A cast machine foot stands on a welded steel bed, held by eight M24 bolts of class 8.8. Welding leaves the bed uneven, but the foot must lie flat within 0.1 mm or it will be strained as the bolts are tightened.

Design the piece that fills the gap at each bolt. The gap is planned at 1.8 mm, and its true height is measured at each place before the foot is lowered. Round every bolt the foot has a flat boss 58 mm across, centred on the bolt. The bed below is flat and larger.

Each bolt clamps with about 160 kN, and the joint must not settle under years of reversing loads. Yearly need: 2,400.

Only the thickness differs from place to place, so one outline serves all eight bolts. It is laser cut from 2 mm mild steel sheet and ground to the measured gap, nominally 1.8 mm. Sheet of 2 mm leaves 0.2 mm to grind at the planned height. It can't fill a gap over 2 mm, and a welded bed may well lie more than 0.2 mm low at a bolt. For such a place the same disc is cut from 3 mm sheet and ground to the gap.

The disc is 58 mm across, the full width of the boss. Its 26 mm hole passes the M24 bolt with 2 mm to spare. The bearing area is π/4 × (58² − 26²) = 2,110 mm², so 160 kN gives 76 MPa. That is well below the steel's yield of 235 MPa, and the shim won't creep as a soft packing would. It stays unpainted, since paint would settle under the bolt.

CAD program (CadQuery, mm):

```python
"""Foot shim."""

import cadquery as cq

SHIM_T = 1.8  # nominal; shims are ground to suit from sheet of 2, or of 3 where the gap is over 2
CLEARANCE = {3: 3.4, 4: 4.5, 5: 5.5, 6: 6.6, 8: 9, 10: 11, 12: 13.5, 16: 17.5, 20: 22, 24: 26}
FOOT_BOLT_D = 24

thickness = SHIM_T

result = (
    cq.Workplane("XY")
    .circle(58 / 2)
    .circle(CLEARANCE[FOOT_BOLT_D] / 2)
    .extrude(thickness)
)
```
